This part turns a solar tracker's head and holds it against the wind, as there is no brake. Lengths run from its middle, which lies opposite the ring's axis.

- It drives a ring of 68 right-hand teeth, module 4, pressure angle 25°, pitch diameter 272.8 mm, one tooth a turn. The axes are 162.4 mm apart, at right angles.
- Wind twists the head with up to 9.6 kN m while the motor stands.
- It runs in two taper roller bearings, 40 x 75 x 26 mm, whose inner rings back onto it 75 mm either side.
- It goes in through a 75 mm bore, before the ring, and has 110 mm of room each way.
- At one end a 20 mm motor shaft enters to 64 mm from the middle, with a 6 mm key from 106 to 66 mm. It gives 80 N m.
- Grease, sealed housing, outdoors.
- 300 a year.

Wind puts 9.6 / 0.136 = 70 kN along the worm, too much to leave on one or two teeth. So the thread is an hourglass, 60 mm across at the waist and 64 at its ends, and wraps about five teeth of the ring: some 14 kN each.

The centre distance leaves a pitch diameter of 52 mm. One start of module 4 then has a lead angle of asin(4 / 52) = 4.4°. Its tangent, 0.077, is below the 0.1 or so of greased steel's friction, so the wind can't turn it back.

It is 42CrMo4, turned, and its thread is cut by a tool that swings about the ring's axis. It is nitrided against wear, and then the 40 mm bearing seats are ground. Necks of 48 mm give each bearing a shoulder 4 mm high to take the thrust.

The 20 mm socket is 46 mm deep and ends 2 mm past the motor's shaft. Its keyway leaves 6.6 mm of wall under the bearing. At 64 mm the worm passes the 75 mm bore.

CAD program (build123d, mm):

```python
"""Worm. An hourglass with one right-hand start: it wraps the ring, and bears along the whole depth of five teeth."""

from math import acos, asin, cos, degrees, pi, radians, tan
from build123d import *

NECK_FILLET = 0.8  # at the shoulders of hardened pieces
SEAT_PRESS = 0.014
WORM_MODULE = 4
RING_TEETH = 68
WORM_PITCH_D = 52
WORM_PRESSURE = 25
LEAD_ANGLE = degrees(asin(WORM_MODULE / WORM_PITCH_D))
RING_PITCH_D = WORM_MODULE * RING_TEETH / cos(radians(LEAD_ANGLE))
WORM_Y = (RING_PITCH_D + WORM_PITCH_D) / 2
WORM_D, WORM_THREAD_L, WORM_TURNS, WORM_NECK_D, WORM_SHOULDER, WORM_END = 64, 72, 6, 48, 75, 108
WORM_THROAT_R, WORM_TIP_PLAY = WORM_PITCH_D / 2 + WORM_MODULE, 0.1
WORM_WAIST_R = WORM_Y - WORM_THROAT_R
WORM_WAIST = (WORM_WAIST_R ** 2 - (WORM_Y - WORM_D / 2) ** 2) ** 0.5
WORM_TAPER, WORM_SOCKET, WORM_KEYWAY = 5, 46, 43
WORM_BEARING = (40, 75, 26, 26, 20.5)  # ISO 355 33108, for the wind's 70 kN along the worm: bore, outside, width, cone, cup
AZIMUTH_SHAFT = (20, 60, 38)
WORM_KEY = (6, 40, 3.5, 3.4)
KEYWAY_PLAY, KEYWAY_R, WORM_KEYWAY_R = 0.06, 0.5, 1.1  # hubs D10; the worm's is spark-eroded, with rounder corners
Z = Vector(0, 0, 1)
UNDER = (Align.CENTER, Align.CENTER, Align.MAX)


def spot(x, y, z, way=Z):
    """A place on a face; its z points out of the face."""
    return Plane((x, y, z), z_dir=way).location


def drill(spots, d, depth):
    with Locations(*spots):
        Cylinder(d / 2, depth, align=UNDER, mode=Mode.SUBTRACT)


def tooth_flanks(module, teeth, backlash, pressure, beyond=0):
    """Points on the two involute flanks of the tooth on +x, from the root to that far beyond the tip."""
    pitch_r = module * teeth / 2
    base_r, root_r, tip_r = pitch_r * cos(radians(pressure)), pitch_r - 1.25 * module, pitch_r + module + beyond

    def involute(r):
        angle = acos(min(base_r / r, 1))
        return tan(angle) - angle

    radii = [root_r + (tip_r - root_r) * k / 5 for k in range(6)]
    half = (pi * module / 2 - backlash) / (2 * pitch_r) + involute(pitch_r)
    return [[Vector(r, 0).rotate(Axis.Z, side * degrees(half - involute(r))) for r in radii] for side in (-1, 1)]


def keyway_outline(key, bore, corner=KEYWAY_R):
    with BuildSketch() as outline:
        RectangleRounded(bore / 2 + key[3], key[0] + KEYWAY_PLAY, corner, align=(Align.MIN, Align.CENTER))
    return outline.sketch


def keyway(key, bore, z, length, corner=KEYWAY_R):
    extrude(Pos(0, 0, z) * keyway_outline(key, bore, corner), length, mode=Mode.SUBTRACT)


def worm_end(seat_r):
    """(r, z) from the waist to the upper end."""
    neck_r, tip_r, half = WORM_NECK_D / 2, WORM_BEARING[0] / 2 - 0.5, WORM_THREAD_L / 2
    return [(WORM_D / 2, WORM_WAIST), (WORM_D / 2, half - WORM_TAPER), (neck_r, half), (neck_r, WORM_SHOULDER), (seat_r, WORM_SHOULDER),
            (seat_r, WORM_END - 2 * (seat_r - tip_r)), (tip_r, WORM_END)]


def worm_gap():
    """The groove's section: a tooth of the ring without backlash, its tip rounded."""
    up, down = tooth_flanks(RING_PITCH_D / RING_TEETH, RING_TEETH, 0, WORM_PRESSURE, WORM_TIP_PLAY)
    with BuildSketch(Plane.XZ) as tooth:
        with BuildLine():
            flank = Spline(*up)
            TangentArc(up[-1], down[-1], tangent=flank % 1)
            Spline(*down[::-1])
            Line(down[0], up[0])
        make_face()
    return tooth.sketch


def worm_groove(start):
    """What a tooth of the ring sweeps out in one turn of the worm, while the ring turns with it."""
    gap = worm_gap()
    with BuildPart(mode=Mode.PRIVATE) as groove:
        loft([Rot(0, 0, a) * Pos(WORM_Y, 0) * Rot(0, 180 + a / RING_TEETH, 0) * gap for a in range(start, start + 361, 15)])
    return groove.part


side = [*worm_end((WORM_BEARING[0] + SEAT_PRESS) / 2), (0, WORM_END)]
with BuildPart() as p:
    with BuildSketch(Plane.YZ):
        with BuildLine():
            Polyline(*side, *[(r, -z) for r, z in side[::-1]])
            ThreePointArc((WORM_D / 2, -WORM_WAIST), (WORM_THROAT_R, 0), side[0])
        make_face()
    revolve(axis=Axis.Z)
    fillet([e for e in p.edges().filter_by(GeomType.CIRCLE) if e.radius < WORM_NECK_D / 2 - 1 and abs(e.arc_center.Z) < WORM_SHOULDER + 1], NECK_FILLET)
    for start in range(-180 * WORM_TURNS, 180 * WORM_TURNS, 360):
        add(worm_groove(start), mode=Mode.SUBTRACT)
    drill([spot(0, 0, -WORM_END, -Z)], AZIMUTH_SHAFT[0], WORM_SOCKET)
    keyway(WORM_KEY, AZIMUTH_SHAFT[0], -WORM_END, WORM_KEYWAY, WORM_KEYWAY_R)

result = p.part
```
